Four of these carry a 30 kg crop-spraying drone on the ground; with 80 drones a year, that makes 320. Each links the hub to a skid. Origin on the hub's centreline at the height of the cross tube, x outward.

Interfaces
- Cross tube in the hub: bore 14.65 mm, mouth at x = 150, free inside to x = 75. A vertical M4 bolt crosses it at x = 127.
- Skid: its axis runs fore and aft at x = 342, 356 mm below the origin. A joint on it has a socket for 14.3 mm round stock, stops the leg 10 mm short of the skid's axis, and can turn about the skid.
- A second joint slides up from the foot to 185 mm from the skid's axis, and reaches 18 mm beyond.

Duty
- Landing at 1 m/s puts 400 N upward on the foot. The leg should give, to soften the blow, and must not stay bent.
- Wet crops and mud.

A leg that gives without staying bent is a spring, so I use 42CrMo4 tube, 14.3 × 0.9 mm, bent soft and then hardened to 40 HRC, which yields near 1,100 MPa.

The stress peaks at two places. At the cross tube's mouth it is 400 N × 192 mm / 119 mm³ = 645 MPa. At the 4.5 mm bolt hole two thirds of that moment meets a weaker section, 73 mm³: about 710 MPa. At that load 7075 aluminium, which yields near 500 MPa, would stay bent.

One bend of 40 mm radius joins a level part to a shank splayed 23° from upright. The bend then starts at x = 164, clear of the mouth. At 30° the corner would fall at x = 136, inside the cross tube.

The level part reaches in to x = 80, which gives 70 mm of grip. The shank is straight for over 300 mm, so the second joint slides up freely. Phosphate and paint keep rust off.

CAD program (CadQuery, mm):

```python
"""Leg. z = 0 lies 62 mm above the brief's origin, so the level part runs at z = -62."""

import math
import cadquery as cq

ARM_Z = 430
CLEAR = {3: 3.4, 4: 4.5, 5: 5.5, 6: 6.6, 8: 9}  # clearance holes, ISO 273
TUBE_D = 14.287
LEG_WALL = 0.9
LEG_Z = -62
LEG_SPLAY = 23
LEG_BEND = 40
LEG_START, LEG_BOLT_X = 80, 127
TRACK = 684
FOAM_D = 24
SKID_Z = FOAM_D / 2 - ARM_Z
TEE_STOP = 10
KNEE_X = TRACK / 2 - (LEG_Z - SKID_Z) * math.tan(math.radians(LEG_SPLAY))


def leg_line():
    dx, dz = math.sin(math.radians(LEG_SPLAY)), -math.cos(math.radians(LEG_SPLAY))  # down the leg
    setback = LEG_BEND * math.tan(math.radians(90 - LEG_SPLAY) / 2)
    return (
        cq.Workplane("XZ")
        .moveTo(LEG_START, LEG_Z)
        .lineTo(KNEE_X - setback, LEG_Z)
        .tangentArcPoint((KNEE_X + setback * dx, LEG_Z + setback * dz), relative=False)
        .lineTo(TRACK / 2 - TEE_STOP * dx, SKID_Z - TEE_STOP * dz)
    )


leg = (
    cq.Workplane("YZ", origin=(LEG_START, 0, LEG_Z))
    .circle(TUBE_D / 2)
    .circle(TUBE_D / 2 - LEG_WALL)
    .sweep(leg_line())
)
bolt_hole = (
    cq.Workplane("XY", origin=(LEG_BOLT_X, 0, LEG_Z))
    .circle(CLEAR[4] / 2)
    .extrude(TUBE_D, both=True)
)

result = leg.cut(bolt_hole)
```
